We need the base panel that the status display sits behind, on a SIM card machine used indoors. It must come out for service without reaching under the machine.

Measure from the panel's centre line and the floor plate's top face. The floor plate is 6 mm thick and has two slots, 10.2 mm long, at 0 and +36 mm. They begin 0.1 mm inside the panel's inner face and are open outward. The deck's underside is at 50 mm; it is 6 mm thick and has M3 clearance holes at ±40 mm, 3 mm outward from the panel's inner face. Neighbouring panels, turned 22.5°, leave 94 mm of width at the inner face.

The display board is 58 x 32 mm, with M2 holes on 53 x 27 mm. Its centre is at height 25 mm, and it stands 6 mm behind the panel. It weighs 22 g. Thirty panels a year.

The display has to be read through this panel, so clear acrylic saves a window and its bezel. The sheet is 6 mm thick and laser-cut.

The panel is 93 x 50 mm, which leaves 1 mm of width between its neighbours. Two 10 mm tabs with 1 mm chamfers slide into the floor plate's slots from outside. There are no tabs at the top, where the deck has no slots for them.

Instead, two T-slots at ±40 mm in the top edge each take an M3 nut, 3 mm below the deck. Both screws come from above. Once they are out, the panel pulls straight outward through the open slots.

Four M2 threads on 53 x 27 mm, centred 25 mm up, hold the display from behind. The sheet is thick enough for them, so no separate frame is needed for 22 g.

The part in CadQuery (millimetres):

```python
"""Display panel, drawn upright in x and y, with its inner face on z = 0 and its thickness running outward.

Heights (y) count from the table that the machine stands on: the floor plate's top face is at y = 9.
"""

import cadquery as cq

SHEET = 6
TAB = 10
TAB_LEAD = 1
M3_CLEAR = 3.4
NUT_SEAT, NUT_POCKET, NUT_SLOT = 3, (5.7, 2.6), 7.5
FOOT_H = 3
BASE_H = 50
BASE_Z = FOOT_H + SHEET
DECK_Z = BASE_Z + BASE_H
PANEL_W = 93
PANEL_TAB_Y, PANEL_SCREW_Y = 36, 40
DISPLAY_Z = 34
DISPLAY_HOLES = (53, 27)
SIDES = (-1, 1)
DISPLAY_SCREWS = [(x * DISPLAY_HOLES[0] / 2, DISPLAY_Z + y * DISPLAY_HOLES[1] / 2) for x in SIDES for y in SIDES]


def tab():
    """A tab with its lead-in, running +y from the edge."""
    return (
        cq.Workplane("XY")
        .box(TAB, SHEET, SHEET, centered=(True, False, False))
        .edges("|Z")
        .edges(">Y")
        .chamfer(TAB_LEAD)
    )


def nut_slot():
    """T-slot for an M3 screw and its nut, running +y from the edge."""
    pocket = cq.Workplane("XY").box(*NUT_POCKET, SHEET, centered=(True, False, False))
    return (
        cq.Workplane("XY")
        .box(M3_CLEAR, NUT_SLOT, SHEET, centered=(True, False, False))
        .union(pocket.translate((0, NUT_SEAT, 0)))
    )


def hang(shape, x, y):
    """Turn a shape to run -y from the edge at a point."""
    return shape.rotate((0, 0, 0), (0, 0, 1), 180).translate((x, y, 0))


panel = (
    cq.Workplane("XY")
    .center(0, BASE_Z + BASE_H / 2)
    .rect(PANEL_W, BASE_H)
    .extrude(SHEET)
)

for x in (0, PANEL_TAB_Y):
    panel = panel.union(hang(tab(), x, BASE_Z))

for side in SIDES:
    panel = panel.cut(hang(nut_slot(), side * PANEL_SCREW_Y, DECK_Z))

display_screws = cq.Workplane("XY").pushPoints(DISPLAY_SCREWS).circle(2 / 2).extrude(SHEET)

result = panel.cut(display_screws)
```
